This link carries a powered suction arm on a robot boom in a press shop; 300 are needed a year. Measured from the centre of the joint face, with "up" towards the cup, the joint housing has four M8 threads 28 mm apart in height and 60 across, with 5 mm dowels 20 mm either side of centre, and the parallel boom face lies 125 mm away with M8 through-bolts on 63 high by 56 wide and a 4 mm dowel 26 mm below centre, while a valve plate sits under the two upper bolts' heads. The joint's axis, 44 mm outside the joint face, brings 250 N any way, 76 N m about itself and 85 N m across; a drive module forbids anything lower than 20.7 mm below centre for the first 78 mm, the arm's next link and its housing swing over the first 15 mm at 20.8 mm above centre, and cable plugs beside the link limit it to 20 mm either side of centre between 40 and 64 mm.

At the boom end the sideways moment grows to about 116 N m, and the link may also be twisted by 85 N m, so I need stiffness both ways in little width. I mill an I-beam from 6061-T6: 41 mm deep and 32 wide, with 5 mm chords and a 10 mm web. Sideways, its weak direction, that is 116,000 x 16 / 29,900 = 62 MPa, and the twist gives 85,000 x 10 / 13,000 = 65 MPa of shear in the web, both well inside the alloy's strength.

The 32 mm width passes between the plugs, and the underside at 20.5 mm clears the drive module. The top, also 20.5 mm from centre, stays 0.3 mm under the next link. Both flanges are 9 mm thick. The boom flange is cut back to a plate with a rounded ear at each bolt, and a 6.5 mm radius joins it to the beam above and below.

One pocket from each side, with 12 mm corners and a 3 mm floor radius, suits a stout cutter. An M4 thread in each side of the joint flange can take a tube clip.

The model, in CadQuery:

```python
"""Base link."""

from math import radians, tan
import cadquery as cq

JOINT_D = 74
LUG_H = 41
LUG_PITCH = (28, 60)        # four M8: high, wide
DOWEL_D, DOWEL_L, DOWEL_Y = 5, 12, 20       # two dowels locate the joint flange
FLANGE_T, BEAM_W, WEB_T, CHORD_T, ROOT_R, POCKET_R, POCKET_FILLET = 9, 32, 10, 5, 5, 12, 3
POCKET_START = FLANGE_T + 1.5
CLIP_HOLE_Z = -6            # a tapped hole in each side of the joint flange can take a tube clip
LINK_L = 125                # from the joint face to the boom face
BOOM_PITCH, BOOM_PLATE, EAR_R, DOWEL_Z = (63, 56), (72, 52), 8, -26
PITCH = {2: 0.4, 2.5: 0.45, 3: 0.5, 4: 0.7, 5: 0.8, 6: 1, 8: 1.25}


def spun(profile, at, way):
    """A profile of (radius, height) revolved about an axis that points along way."""
    solid = cq.Workplane("XZ").polyline(profile).close().revolve(360, (0, 0, 0), (0, 1, 0))
    return cq.Workplane(obj=solid.val().moved(cq.Plane(origin=at, normal=way).location))


def drilled(d, depth, at, way, point=140):
    """A hole down from a face that ends in the drill's point."""
    tip = -depth - d / 2 / tan(radians(point / 2))
    return spun([(0, 0), (d / 2, 0), (d / 2, -depth), (0, tip)], at, way)


def tapped(d, depth, at, way):
    """A blind thread down from a face, with three pitches of core hole beyond it."""
    pitch = PITCH[d]
    core, end = round((d - pitch) * 20) / 40, depth + 3 * pitch
    tip = -end - core / tan(radians(70))
    return spun([(0, 0), (d / 2, 0), (d / 2, -depth), (core, -depth), (core, -end), (0, tip)], at, way)


def beam_plan(height):
    """Seen from above: a flange at each end and the beam between them."""
    flange = cq.Workplane("XY").box(FLANGE_T, JOINT_D, height, centered=(False, True, True))
    return (
        cq.Workplane("XY")
        .box(LINK_L, BEAM_W, height, centered=(False, True, True))
        .union(flange)
        .union(flange.translate((LINK_L - FLANGE_T, 0, 0)))
        .edges("|Z")
        .filter(lambda e: abs(abs(e.Center().y) - BEAM_W / 2) < 0.01)
        .fillet(ROOT_R)
    )


def side_pockets():
    """One pocket in each side of the beam, with rounded floor edges."""
    pocket = (
        cq.Workplane("XZ", origin=(LINK_L / 2, -WEB_T / 2, 0))
        .rect(LINK_L - 2 * POCKET_START, LUG_H - 2 * CHORD_T)
        .extrude(JOINT_D / 2)
        .edges("|Y").fillet(POCKET_R)
        .faces(">Y").edges().fillet(POCKET_FILLET)
    )
    return pocket, pocket.mirror("XZ", (0, 0, 0))


def flange_holes(x, pitch, d):
    """Four screw holes through a flange that begins at x."""
    return (
        cq.Workplane("YZ", origin=(x, 0, 0))
        .rarray(pitch[1], pitch[0], 2, 2)
        .circle(d / 2)
        .extrude(FLANGE_T)
    )


def boom_flange(x):
    """The boom flange: a plate with an ear around each screw."""
    ears = (
        cq.Workplane("YZ", origin=(x, 0, 0))
        .rarray(BOOM_PITCH[1], BOOM_PITCH[0], 2, 2)
        .circle(EAR_R)
        .extrude(FLANGE_T)
    )
    return (
        cq.Workplane("YZ", origin=(x, 0, 0))
        .rect(BOOM_PLATE[1], BOOM_PLATE[0])
        .extrude(FLANGE_T)
        .union(ears)
        .edges("|X")
        .filter(lambda e: abs(abs(e.Center().y) - BOOM_PLATE[1] / 2) < 0.01
                or abs(abs(e.Center().z) - BOOM_PLATE[0] / 2) < 0.01)
        .fillet(6.5)
    )


def make_base_link():
    back = LINK_L - FLANGE_T
    link = (
        cq.Workplane("XY")
        .box(LINK_L, JOINT_D, LUG_H, centered=(False, True, True))
        .union(
            cq.Workplane("XY", origin=(back, 0, 0))
            .box(FLANGE_T, JOINT_D, 2 * LUG_H, centered=(False, True, True))
        )
        .edges("|Y")
        .filter(lambda e: abs(e.Center().x - back) < 0.01 and abs(e.Center().z) < LUG_H - 1)
        .fillet(6.5)
        .intersect(beam_plan(2 * LUG_H))
    )
    around_boom_flange = (
        cq.Workplane("YZ", origin=(back, 0, 0))
        .rect(3 * LUG_H, 3 * LUG_H)
        .extrude(FLANGE_T)
        .cut(boom_flange(back))
    )
    link = link.cut(around_boom_flange)
    for pocket in side_pockets():
        link = link.cut(pocket)
    link = link.cut(flange_holes(0, LUG_PITCH, 8.5)).cut(flange_holes(back, BOOM_PITCH, 8.5))
    for side in (-1, 1):
        link = link.cut(tapped(4, 8, (FLANGE_T / 2, side * JOINT_D / 2, CLIP_HOLE_Z), (0, side, 0)))
        link = link.cut(drilled(DOWEL_D, DOWEL_L / 2 + 1, (0, side * DOWEL_Y, 0), (-1, 0, 0)))
    return link.cut(drilled(4, 7, (LINK_L, 0, DOWEL_Z), (1, 0, 0)))


result = make_base_link()
```
